The last part of a robot's wrist carries the tool flange and, to one side, a camera. Heights count from the tool face, x from the wrist axis toward the camera.

- Top, at 57.2: a ring with eight M3 on Ø62 and two Ø4 pins on Ø67; its spigot needs a Ø50 hole, and leads pass through its middle. A plate that grips them is screwed on from below, with two M3 at radius 29, at 45° and 225° from x.
- Below: the tool flange, four M4 at radius 35.3 and a 3 mm dowel, seated at 10; its Ø62.6 boss rises to 15. A Ø86 light ring fills 10 to 14 and must seal.
- Camera: axis at x = 79; its plate at 14 has M3 screws at (92, ±25) and 3 mm pins at (97, ±20). A plastic shell, oval, 61 × 76, centred at x = 76.5, closes it from below, with M3 screws at (55.5, ±25).
- Wall fittings: four M12 buttons, two M8 sockets, all with sealing rings.

The wrist can load it with 54 N m. IP54; 400 a year.

Two hollows, a domed pod and many bosses in thin walls suit investment casting in A356; milling it from solid would cut nearly all of the block away. Both hollows open downward, toward flange and shell.

The barrel is Ø86 with a 3.5 mm wall, in which 54 N m gives 3 MPa away from its holes. Its deck is 9.5 mm thick for the ring's threads and pins. Five columns along the wall, four for the flange's screws and one for its dowel, run down to its seat inside the light ring, and a groove in the rim takes the ring's O-ring. The pod's wall is 3 mm.

Each button and socket gets a flat for its sealing ring. The leads reach the pod through a Ø12 hole at 25°, a slope that lets the drill come in through the open underside.

The model, in build123d:

```python
"""End module."""

import math
from types import SimpleNamespace as Sizes
from build123d import *

FLANGE_REACH = 113.2
PITCH = {2: 0.4, 2.5: 0.45, 3: 0.5, 4: 0.7, 5: 0.8, 6: 1, 10: 1.5}
BUTTON_SINK = {3: (6, 1.8), 4: (8, 2.4), 5: (10, 3)}
DOWEL_FIT = 0.02
RING_SCREWS = 8
RING_START = 22.5
RING_DOWELS = (0, 135)
SMALL_RING = Sizes(name="Small", d=86, rim=3.5, height=11.5, socket=76, floor=4.5, pilot=50, circle=62, axial=(3, 8), radial=(3, 10), level=7.9, thread=8, dowel=("Small ring dowel", 4, 12))
LINK_BOSS = 9
BEARING_WIDTH = 7
GROOVE = (1.6, 0.9)
TUBE_SEAT = 15
ENCODER = (35, 3.5)
BOARD = 1.6
LOWER_POST = 25
ENCODER_POST = 15
CAP_ROOM = 8.3
READ_HEAD = 0.9
AIR_GAP = 0.4
POST_SHIM, RING_SHIM = (3.1, 6, 0.5), (TUBE_SEAT, 17, 1)  # bore, outside and mean thickness; chosen from 0.1 to 1 and from 0.2 to 1.8 to set the two air gaps
RATCHET = 2.4
RATCHET_LIFT = 3.8
RATCHET_PLAY = 0.6
CLUTCH_SPRING = (41.6, 25.5, 0.5, 1.4)
CLUTCH_SQUEEZE = 0.65
CLUTCH_WASHER = (34, 1)
PIN_STEM = 3
GUARD_PLAY = 1.1
RATIO, GEAR_EFFICIENCY = 100, 0.69


def drive(**sizes):
    """Gear, motor, brake and boards of one size, with the levels at which they stand."""
    s = Sizes(**sizes)
    s.gear_back = s.face + s.length
    s.shoulder = s.gear_back + s.plate
    s.front_bearing = s.face - 0.5 - BEARING_WIDTH
    s.floor = s.front_bearing - s.wave[3]
    s.rear_bearing = s.shoulder - 2 - BEARING_WIDTH
    s.stack_at = s.shoulder + s.clear + s.overhang
    s.ratchet = s.deck + RATCHET_LIFT
    s.clutch_seat = s.ratchet - CLUTCH_SPRING[3] - (s.springs - 1) * CLUTCH_SPRING[2] + CLUTCH_SQUEEZE
    s.tip = s.pin_r - PIN_STEM / 2 - RATCHET_PLAY
    s.guard = s.tip + GUARD_PLAY
    s.circlip = s.ratchet + RATCHET + CLUTCH_WASHER[1]
    s.encoder_board = s.deck + POST_SHIM[2] + ENCODER_POST
    s.motor_ring = s.encoder_board - READ_HEAD - AIR_GAP - ENCODER[1]
    s.output_ring = s.encoder_board + BOARD + READ_HEAD + AIR_GAP
    s.tube_shoulder = s.output_ring - RING_SHIM[2]
    s.drive_board = s.deck + LOWER_POST
    s.kt = math.sqrt(3) / 2 * 48 / (s.free_rpm * math.pi / 30)  # N m for each ampere of a phase's crest
    s.rated = round(s.torque * (RATIO + 1) * GEAR_EFFICIENCY)
    return s


SMALL_DRIVE = drive(name="Small", size=17, ring=SMALL_RING, face=11, length=26.5, spline=(60, 6.5), cup=43.8, circle=54, m=3, output_screws=8, output_screw=16, flex=2.5, gear_screw=30, plate=3,
                    gear=80, gear_circle=74, gear_screws=8, race=65, bearing=("6805", 25, 28.8, 37), wave=(36.6, 31, 0.4, 1.8, 60), shaft_bore=19, tail=51,
                    motor=60, stack=10, overhang=4.5, clear=2, gap=43, rotor_bore=33, rim=1.8, deck=63, springs=2, pin_r=35.5, post_r=37.5, posts=(60, 180, 300), legs=(45, 150, 270), board_r=40.9,
                    average=39, peak=54, speed=225, torque=0.5, free_rpm=4400, amps=10, grams=(68, 70, 54), gear_grams=(61, 134, 60), race_grams=(177, 205))


def module(**sizes):
    s = Sizes(**sizes)
    s.bottom = s.ring.height + 0.5
    s.top = s.drive.drive_board + BOARD + s.post + CAP_ROOM
    return s


SMALL = module(name="Small", drive=SMALL_DRIVE, ring=SMALL_RING, neck=SMALL_RING, barrel=91, crown=86.6, disc=63, out=56, port=50, rim=(65, 101.5), trim=(13, 3), blend=(1.8, 0.6),
               room=83, pocket=(26, 64), post=18)
END_TOP, END_WALL, END_DECK, SEAM, LIGHT_RING = FLANGE_REACH - SMALL.out, 3.5, 9.5, 14, 4
FLANGE_BOSS = (62.6, 15)
END_SCREWS = (35.3, 4, 28)
END_BOSS = 4.5
DOWEL, DOWEL_LENGTH, END_DOWEL, END_SEAL = 3, 8, 163, 41.3  # angle of the tool flange's dowel, radius of the light ring's seal
GRIP_SCREWS = (29, 2, 45)
SOCKETS, SOCKET_LEVEL, SIDE_BUTTON = (-90, -132), 39, (63, 33)
SOCKET_SEAT, BUTTON_SEAT, CROWN_SEAT = (12.5, 0.8), (16, 0.8), (15.5, 2.6)  # flats for the sealing rings; the crown's button lies flush
PAD_SEATS = (0.6, 1.5)  # how deep the lower and the upper button's flat is milled into the pod's band
POD_WAIST, POD_CROWN, POD_DOME = (SEAM, 76.5, 30.5, 38, 3), (75, 66), 74  # z, centre, half depth, half width, fullness; x and z of the flat crown; degrees of the dome
POD_WALL = 3
POD_NECK = (17, 54, 18)
POD_PASSAGE = (12, 32, 25)  # for the pod's leads: bore, level, slope
PAD_X, PAD_WIDTH, PAD_DEPTH, PAD_END, PAD_FACE, PAD_TILT, LOWER_BUTTON, UPPER_BUTTON = 78, 23, 0.6, 16, -35.8, 29, 31, (-31, 52)
POD_SCREW = (55.5, 25)
CAMERA_PLATE = (3.04, 70)
CAMERA_BOSS, CAMERA_BOLT, CAMERA_DOWEL = (97, 26, 9.5), (92, 25), (97, 20)  # to each side
UP, DOWN = (Align.CENTER, Align.CENTER, Align.MIN), (Align.CENTER, Align.CENTER, Align.MAX)
ALONG_X, FLIP = Rot(0, 90, 0), Rot(180, 0, 0)


def half_section(*corners):
    """A closed outline of (radius, z) corners, to be revolved; a list among them is a smooth run."""
    with BuildSketch(Plane.XZ) as sketch:
        with BuildLine():
            at = corners[0]
            for corner in (*corners[1:], corners[0]):
                Spline(at, *corner) if isinstance(corner, list) else Line(at, corner)
                at = corner[-1] if isinstance(corner, list) else corner
        make_face()
    return sketch.sketch


def turned(outline):
    with BuildPart() as piece:
        revolve(half_section(*outline), Axis.Z)
    return piece.part


def sleeve(bore, d, low, high):
    return turned([(bore / 2, low), (d / 2, low), (d / 2, high), (bore / 2, high)])


def around(radius, count, start=0, z=0, down=False):
    """Places on a bolt circle; their z points out of the face."""
    return [Rot(0, 0, start + k * 360 / count) * Pos(radius, 0, z) * (FLIP if down else Pos()) for k in range(count)]


def spokes(radius, count, start, z):
    return [place * ALONG_X for place in around(radius, count, start, z)]


def tapped(places, m, depth, pitch=None):
    pitch = pitch or PITCH[m]
    return Sizes(kind="tap", places=places, d=m, depth=depth, pitch=pitch, core=round(m - pitch, 1), drilled=round(depth + 1.5 * pitch + 0.15, 1), sink=None, cone=None)


def drilled(places, d, depth, sink=None, cone=None):
    return Sizes(kind="drill", places=places, d=d, depth=depth, sink=sink, cone=cone)


def reamed(places, d, depth):
    return Sizes(kind="ream", places=places, d=d, depth=depth, core=round(d - (0.2 if d < 13 else 0.5), 1), drilled=depth + 0.6, sink=None, cone=None)


def cut_holes(*groups):
    """Cuts groups of holes into the part that is being built."""
    for holes in groups:
        with Locations(*holes.places):
            Cylinder(holes.d / 2, holes.depth, align=DOWN, mode=Mode.SUBTRACT)
            if holes.kind != "drill":
                Cylinder(holes.core / 2, holes.drilled, align=DOWN, mode=Mode.SUBTRACT)
            if holes.sink:
                Cylinder(holes.sink[0] / 2, holes.sink[1], align=DOWN, mode=Mode.SUBTRACT)
            if holes.cone:
                with Locations((0, 0, 0.1)):
                    Cone(0.6, holes.cone / 2 + 0.1, holes.cone / 2 - 0.5, align=DOWN, mode=Mode.SUBTRACT)


def slab(x, y, z, mode=Mode.ADD):
    """A box between limits, in the part that is being built."""
    with Locations((sum(x) / 2, sum(y) / 2, sum(z) / 2)):
        Box(abs(x[1] - x[0]), abs(y[1] - y[0]), abs(z[1] - z[0]), mode=mode)


def dowel_places(ring, z=0, down=False):
    return [around((ring.socket - LINK_BOSS) / 2, 1, angle, z, down)[0] for angle in RING_DOWELS]


def dowel_reach(ring):
    """How far a dowel stands out on each side of the ring's floor."""
    return (ring.dowel[2] - ring.floor) / 2


def seat_holes(ring, face):
    """Threads and dowel holes in the face that a ring is screwed to."""
    m, length = ring.axial
    reach = length - ring.floor + BUTTON_SINK[m][1]
    return [tapped([face * p for p in around(ring.circle / 2, RING_SCREWS, RING_START)], m, round(reach + 1.5 * PITCH[m] + 0.1, 1)),
            reamed([face * p for p in dowel_places(ring)], ring.dowel[1] - DOWEL_FIT, dowel_reach(ring) + 0.5)]


def oval(z, centre, depth, width, fullness, inset=0):
    points = []
    for k in range(32):
        c, s = -math.cos(k * math.pi / 16), -math.sin(k * math.pi / 16)
        size = (abs(c) ** fullness + abs(s) ** fullness) ** (-1 / fullness)
        points.append(Vector(centre + (depth - inset) * size * c, (width - inset) * size * s, z))
    return Wire([Edge.make_spline(points, periodic=True, parameters=list(range(33)))])


def pod_dome(wall=0):
    """A full, slightly drafted dome over the waist, up to the flat crown."""
    _, centre, depth, width, fullness = POD_WAIST
    angles = [math.radians(POD_DOME) * k / 14 for k in range(15)]
    curve = [Vector(math.cos(a), math.sin(a)) / (math.cos(a) ** 3 + math.sin(a) ** 3) ** (1 / 3) for a in angles]
    rows = [(p.X * (1 - 0.03 * p.Y), p.Y / curve[-1].Y) for p in curve]
    return Solid.make_loft([oval(SEAM + up * (POD_CROWN[1] - wall - SEAM), centre + (POD_CROWN[0] - centre) * (1 - size) / (1 - rows[-1][0]), (depth - wall) * size, (width - wall) * size, fullness - 1.1 * (1 - size))
                            for size, up in rows])


def pod_pads():
    return [Pos(PAD_X, PAD_FACE, LOWER_BUTTON) * Rot(90, 0, 0), Pos(PAD_X, *UPPER_BUTTON) * Rot(90 - PAD_TILT, 0, 0)]


def pod_buttons():
    return [*[pad * Pos(0, 0, -depth) for pad, depth in zip(pod_pads(), PAD_SEATS)], Pos(POD_CROWN[0], 0, POD_CROWN[1] - CROWN_SEAT[1])]


def side_button():
    return spokes(SMALL_RING.d / 2 - BUTTON_SEAT[1], 1, *SIDE_BUTTON)[0]


def socket_places():
    return [spokes(SMALL_RING.d / 2 - SOCKET_SEAT[1], 1, angle, SOCKET_LEVEL)[0] for angle in SOCKETS]


def pair(x, y, z, down=True):
    """Two places, one to each side of the pod's middle."""
    return [Pos(x, side * y, z) * (FLIP if down else Pos()) for side in (-1, 1)]


def pod_screws(z):
    return pair(*POD_SCREW, z)


def pod_passage(along=0):
    """Its z runs from the pod down into the barrel."""
    _, level, slope = POD_PASSAGE
    return Pos(SMALL_RING.d / 2 - END_WALL - 3, 0, level) * Rot(0, -90 - slope, 0) * Pos(0, 0, -along)


def end_dowel(z, down=False):
    return around(END_SCREWS[0], 1, END_DOWEL, z, down)[0]


def pod_band():
    """The sunken band that runs up past two buttons to the third, on the crown."""
    with BuildPart() as floor:
        add(pod_dome(PAD_DEPTH))
        for place in pod_pads():
            split(bisect_by=Plane(place), keep=Keep.BOTTOM)
    with BuildPart() as band:
        with BuildSketch(Plane.XZ):
            SlotCenterPoint((PAD_X, POD_CROWN[1]), (PAD_X, PAD_END + PAD_WIDTH / 2), PAD_WIDTH)
        extrude(amount=50)
        with Locations((PAD_X, 0, UPPER_BUTTON[1])):
            Cylinder(PAD_WIDTH / 2, 30, align=UP)
        add(floor.part, mode=Mode.SUBTRACT)
    return band.part


def pod_neck():
    r, (waist, top, shoulder) = SMALL_RING.d / 2, POD_NECK
    with BuildPart() as neck:
        slab((r - 9, r + 17), (-waist - 4.5, waist + 4.5), (SEAM, top))
        fillet(neck.edges().filter_by(Axis.X).group_by(Axis.Z)[-1], shoulder)
        with Locations(*pair(r, waist + 5.5, SEAM, False)):
            Cylinder(6, top, align=UP, mode=Mode.SUBTRACT)
    return neck.part


def end_body():
    """End module and pod hood as one solid."""
    with BuildPart() as body:
        add(pod_dome())
        add(pod_band(), mode=Mode.SUBTRACT)
        with Locations(pod_buttons()[2]):
            Cylinder(CROWN_SEAT[0] / 2, CROWN_SEAT[1] + 1, align=UP, mode=Mode.SUBTRACT)
        with Locations((0, 0, SEAM)):
            Cylinder(SMALL_RING.d / 2, END_TOP - SEAM, align=UP)
        add(pod_neck())
    return body.part


def end_room():
    """Both hollows, open toward the flange, with the bosses for shell, camera plate and tool flange."""
    r, top = SMALL_RING.d / 2 - END_WALL, POD_CROWN[1]
    with BuildPart() as room:
        add(pod_dome(POD_WALL))
        for place in pod_buttons():
            split(bisect_by=Plane(place).offset(-POD_WALL), keep=Keep.BOTTOM)
        with BuildSketch(Plane.XY.offset(SEAM)):
            with Locations(*pair(POD_SCREW[0] - 2, POD_SCREW[1] + 2, 0, False)):
                Circle(7)
            with Locations(*pair(*CAMERA_BOSS[:2], 0, False)):
                Circle(CAMERA_BOSS[2])
        extrude(amount=top, mode=Mode.SUBTRACT)
        with BuildSketch(Plane.XY.offset(SEAM)):
            Circle(r)
            with Locations(*around(*END_SCREWS), end_dowel(0)):
                SlotCenterPoint((3, 0), (6, 0), 2 * END_BOSS, mode=Mode.SUBTRACT)
        extrude(amount=END_TOP - END_DECK - SEAM)
    return room.part


def end_feet(stock=0):
    with BuildPart() as feet:
        with Locations(*around(*END_SCREWS, SEAM), end_dowel(SEAM)):
            Cylinder(END_BOSS, LIGHT_RING + stock, align=DOWN)
    return feet.part


def end_holes():
    feet = SEAM - LIGHT_RING
    seats = [drilled([place * Pos(0, 0, depth)], d, depth) for place, (d, depth) in zip((side_button(), *socket_places()), (BUTTON_SEAT, SOCKET_SEAT, SOCKET_SEAT))]
    return dict(top=[*seat_holes(SMALL_RING, Pos(0, 0, END_TOP)), tapped(around(*GRIP_SCREWS, END_TOP), 3, END_DECK + 1)], seats=seats,
                pads=[drilled([pad], BUTTON_SEAT[0], depth) for pad, depth in zip(pod_pads(), PAD_SEATS)],
                under=[tapped(around(*END_SCREWS, feet, True), 4, 10.4), reamed([end_dowel(feet, True)], DOWEL + DOWEL_FIT, DOWEL_LENGTH / 2 + 0.5),
                       tapped([*pod_screws(SEAM), *pair(*CAMERA_BOLT, SEAM)], 3, 7.8), reamed(pair(*CAMERA_DOWEL, SEAM), DOWEL - DOWEL_FIT, DOWEL_LENGTH - CAMERA_PLATE[0] + 0.5)],
                wall=[tapped([*pod_buttons(), side_button()], 12, 5.5, 0.75), tapped(socket_places(), 8, 5, 0.5), drilled([pod_passage()], POD_PASSAGE[0], 22)])


with BuildPart() as piece:
    add(end_body())
    add(end_room(), mode=Mode.SUBTRACT)
    add(end_feet())
    add(sleeve(2 * END_SEAL - GROOVE[0], 2 * END_SEAL + GROOVE[0], SEAM, SEAM + GROOVE[1]), mode=Mode.SUBTRACT)
    Cylinder(FLANGE_BOSS[0] / 2, FLANGE_BOSS[1] + 0.5, align=UP, mode=Mode.SUBTRACT)
    Cylinder(SMALL_RING.pilot / 2, END_TOP, align=UP, mode=Mode.SUBTRACT)
    for holes in end_holes().values():
        cut_holes(*holes)

result = piece.part
```
